In each of two camera barrels, a brittle window 76 mm across is cemented against a ledge from behind. If something hits it from outside, only the cement holds it. We want it backed.

The space is a bore of 76.2 mm. The window's rear face is at one end and the camera's flat metal flange at the other, 13 mm away. The flange is screwed down last and can serve as the support. The camera's nose, 50 mm across, stands in the middle of this space, and its view needs 68 mm clear. The ledge in front of the window also starts at 68 mm.

Count on a knock of 1 kN. One window is germanium, which chips easily. The space is dry and closed. 200 a year.

A loose ring between flange and window passes the knock to the flange. It's 76 across, so it drops into the bore with 0.2 of play, and 13 long to fill the gap. The 68 mm bore keeps the view free. It also puts the ring right behind the ledge, so the window is gripped between two matching rims and isn't bent.

Metal could chip the germanium, so I turn the ring from acetal, which is softer than either window and holds its length in a dry space. With 0.5 mm chamfers the end face is still 3 mm wide, or 680 mm². A knock of 1 kN presses on it with only 1.5 MPa. At 200 a year turning needs no tool, and one ring fits both barrels.

CAD program (build123d, mm):

```python
"""Window ring. Between a camera's flange and its window, which it backs against a knock from outside."""

from build123d import *

FACE_T = 6
BARREL_L = 20
BARREL_BORE = 68
LENS_D = 76
LENS_T = 8
LENS_LIP = 5
LENS_Z = FACE_T + BARREL_L - LENS_LIP - LENS_T


def outline(points, plane=Plane.XY, r=0):
    """A polygon; a third number on a point, or r, rounds that corner."""
    with BuildSketch(plane) as sketch:
        with BuildLine():
            Polyline(*[p[:2] for p in points], close=True)
        make_face()
        radii = [p[2] if len(p) > 2 else r for p in points]
        for radius in sorted(set(radii) - {0}):
            places = [Vector(p[:2]) for p, size in zip(points, radii) if size == radius]
            fillet([corner for corner in sketch.vertices() if any((Vector(corner) - at).length < 0.001 for at in places)], radius)
    return sketch.sketch


def half_section(points, edge=0.5):
    """A turned piece's section from (diameter, z) points, counter-clockwise; outside corners get a lead-in chamfer."""
    ring, section = [Vector(p[0] / 2, p[1]) for p in points], []
    for k, p in enumerate(ring):
        before, after = p - ring[k - 1], ring[(k + 1) % len(ring)] - p
        size = points[k][2] if len(points[k]) > 2 else edge
        square = abs(before.normalized().dot(after.normalized())) < 0.2 and before.cross(after).Z > 0
        if size and square and p.X > 0 and min(before.length, after.length) > 2.1 * size:
            section += [p - before.normalized() * size, p + after.normalized() * size]
        else:
            section.append(p)
    return outline([(p.X, p.Y) for p in section], Plane.XZ)


def stepped(*steps, bore=0, edge=0.5):
    """The section of a shaft or sleeve from (diameter, from z, to z) steps."""
    outside = [point for d, z0, z1 in steps for point in ((d, z0), (d, z1))]
    return half_section([(bore, steps[0][1]), *outside, (bore, steps[-1][2])], edge)


with BuildPart() as ring:
    revolve(stepped((LENS_D, 0, LENS_Z), bore=BARREL_BORE))

result = ring.part
```
